Pan and tilt head for a robot car's camera: one part must join its two micro servos, with their shafts at right angles.
- Each servo's case is 22.4 × 12.2 mm and reaches 17.5 mm back from the front face of its ears. The ears take M2 screws 28.2 mm apart. The shaft lies 5.3 mm from the middle of the case.
- The pan servo stands with its shaft down. This part and all it carries turn about that shaft.
- The tilt servo's shaft points to the right. Its axis must cross the pan axis, as low as the cases allow.
- The camera and its mount, 30 g, hang on the tilt shaft and reach 48 mm forward.
- Either servo can stall at 0.137 N m.
- Annual need 3,000; dry rooms.

Two shafts at right angles need two faces at right angles, so this is one 2 mm aluminium sheet, laser-cut, bent once and painted. Two flat pieces with a corner joint would add screws and play.

Each face has a 22.7 × 12.6 mm window with an M2 clearance hole at either end. The servo drops in until its ears lie on the sheet. Against a stalled servo, each screw takes 0.137 / 0.0282 = 4.9 N.

The pan case rises 17.5 mm above the floor, and the tilt case needs 6.1 mm below its axis, 23.6 mm together. I put the tilt axis at 24.5 mm, which leaves 0.9 mm between the cases.

The upright stands 12.3 mm to the right of the pan axis. That leaves a 4 mm strip between floor window and bend, and it brings the tilt servo's body back over the pan servo. Closer to the bend than about 4 mm, twice the sheet, the window's edge lies over the press brake's open die and bulges; an upright at 10.5 mm would leave 2.2 mm, which is 1.8 mm too narrow. The camera's mount is sized for an upright at 10.5 mm, so I ask its designer to set the flange on the tilt shaft 1.8 mm further out, and to round that flange's rear corners to 5 mm, or they would catch the reel of the camera's lead at full pan. The bend is 31 mm long with a 2 mm inside radius.

The model, in FreeCAD:

```python
"""Twin servo plate."""

import FreeCAD as App
import Part
from FreeCAD import Vector

SIDES = (-1, 1)  # the two ends of a servo
T = 2
BEND_R = 2
HOLE_M2 = 2.2
TYRE_R = 33.5
AXLE_Z = TYRE_R
DECK_Z = AXLE_Z + 13.5  # height of the car's upper plate, which carries the head, to its underside
DECK_TOP = DECK_Z + T
SERVO_X = (-5.9, 16.5)
SERVO_MID = sum(SERVO_X) / 2
SERVO_HOLES = [SERVO_MID + s * 14.1 for s in SIDES]
SERVO_WINDOW = (22.7, 12.6)
SPLINE_Z = 13.8
HORN_T = 1.5
HORN_FLOOR = 1.3
HORN_BACK = SPLINE_Z + HORN_FLOOR
PAN_EAR_Z = DECK_TOP - HORN_T + HORN_BACK
TILT_Z = PAN_EAR_Z + 24.5
TWIN_X, TWIN_WAIST_X, TWIN_LEFT, UPRIGHT_Y, UPRIGHT_RISE = (-22.2, 12.4), -18.5, -12, 12.3, 10  # leaves 2 T between floor window and bend


def polygon_face(points):
    return Part.Face(Part.makePolygon(points + points[:1]))


def corners_at(solid, points):
    """The upright edges of a flat plate at the given corners."""
    return [e for e in solid.Edges
            if any(abs(e.CenterOfMass.x - x) + abs(e.CenterOfMass.y - y) < 0.01 for x, y in points)]


def bend():
    """A quarter ring from the floor's edge up to the upright."""
    back = TWIN_X[1]
    edge = UPRIGHT_Y - BEND_R
    section = polygon_face([
        Vector(TWIN_WAIST_X, edge, 0),
        Vector(TWIN_WAIST_X, edge, T),
        Vector(back, edge, T),
        Vector(back, edge, 0),
    ])
    return section.revolve(Vector(0, edge, T + BEND_R), Vector(1, 0, 0), 90)


def servo_seat(y):
    length, width = SERVO_WINDOW
    window = Part.makeBox(length, width, T, Vector(-SERVO_MID - length / 2, y - width / 2, 0))
    window = window.makeFillet(0.5, [e for e in window.Edges if e.BoundBox.ZLength > T / 2])
    holes = [Part.makeCylinder(HOLE_M2 / 2, T, Vector(-x, y, 0)) for x in SERVO_HOLES]
    return [window] + holes


def twin_floor():
    front, back = TWIN_X
    edge = UPRIGHT_Y - BEND_R
    plan = polygon_face([
        Vector(front, TWIN_LEFT, 0),
        Vector(back, TWIN_LEFT, 0),
        Vector(back, edge, 0),
        Vector(TWIN_WAIST_X, edge, 0),
        Vector(front, edge - 2.5, 0),
    ])
    floor = plan.extrude(Vector(0, 0, T))
    floor = floor.makeFillet(6, corners_at(floor, [(front, TWIN_LEFT), (back, TWIN_LEFT)]))
    return floor.cut(servo_seat(0))


def twin_upright():
    """Drawn flat; its y runs up from the end of the bend."""
    front, back = TWIN_X
    axis = TILT_Z - PAN_EAR_Z - BEND_R
    top = axis + UPRIGHT_RISE
    plan = polygon_face([
        Vector(TWIN_WAIST_X, 0, 0),
        Vector(back, 0, 0),
        Vector(back, top, 0),
        Vector(front, top, 0),
        Vector(front, axis - 6, 0),
        Vector(TWIN_WAIST_X, axis - 12, 0),
    ])
    upright = plan.extrude(Vector(0, 0, T))
    upright = upright.makeFillet(3, corners_at(upright, [(front, top), (back, top)]))
    return upright.cut(servo_seat(axis))


upright = twin_upright()
upright.Placement = App.Placement(Vector(0, UPRIGHT_Y + T, T + BEND_R), App.Rotation(Vector(1, 0, 0), 90))

result = twin_floor().multiFuse([bend(), upright]).removeSplitter()
Part.show(result)
```
